Two steel pipes bring compressed air to and from a diesel engine's cooler. Rubber-like hoses join them up, and the engine rocks on its mounts, so a hose could creep off its pipe. Design the stop that prevents this.

- Pipe: mild steel, 70 mm outside, 2.5 mm wall, plain ends.
- Hose: silicone, 69.6 mm bore, pushed 35 mm onto the pipe by hand.
- Hose clip: 16 mm wide; its near edge sits 12 mm from the pipe's end. The stop lies between clip and pipe end.
- Air pressure 2 bar; one of the pipes is hot.
- The stop must not narrow the pipe's bore or leak.
- Both ends of both pipes: four per generator, 2,000 a year.

At 2 bar the air pushes pipe and hose apart with 0.2 x 3,850 mm² = 770 N. A clip on a smooth pipe resists that by friction alone, so each pipe end gets a raised ring for the clip to catch behind.

I roll it from flat mild steel wire, 4 x 1.5, into a hoop and TIG weld it round the pipe. Both are the same kind of steel, and the pipe's bore stays as it is.

- **Bore 70.1:** it slides onto the 70 pipe and lies close enough to weld.
- **Outside 73.1:** the hose stretches by 5% to pass over it, which can be done by hand.
- **Width 4:** centred 7 from the pipe's end, it covers 5 to 9. That leaves 3 before the clip, so the clip tightens on plain pipe and not on the ring.
- **Edges:** both outer edges have a radius of 1. Square ones would catch the hose as it is pushed on, and cut into the silicone as the air pulls and the engine rocks.

The part in CadQuery (millimetres):

```python
"""Hose bead. z = 0 is the middle of its width, 7 from the pipe's end."""

import cadquery as cq

CHARGE_D = 70
BEAD_BORE = CHARGE_D + 0.1
BEAD_T = 1.5
BEAD_W = 4
BEAD_EDGE = 1  # radius of both outer edges, so that they don't cut the hose

result = (
    cq.Workplane("XY", origin=(0, 0, -BEAD_W / 2))
    .circle(BEAD_BORE / 2 + BEAD_T)
    .extrude(BEAD_W)
    .edges("%CIRCLE")
    .fillet(BEAD_EDGE)
    .faces(">Z")
    .workplane()
    .hole(BEAD_BORE)
)
```
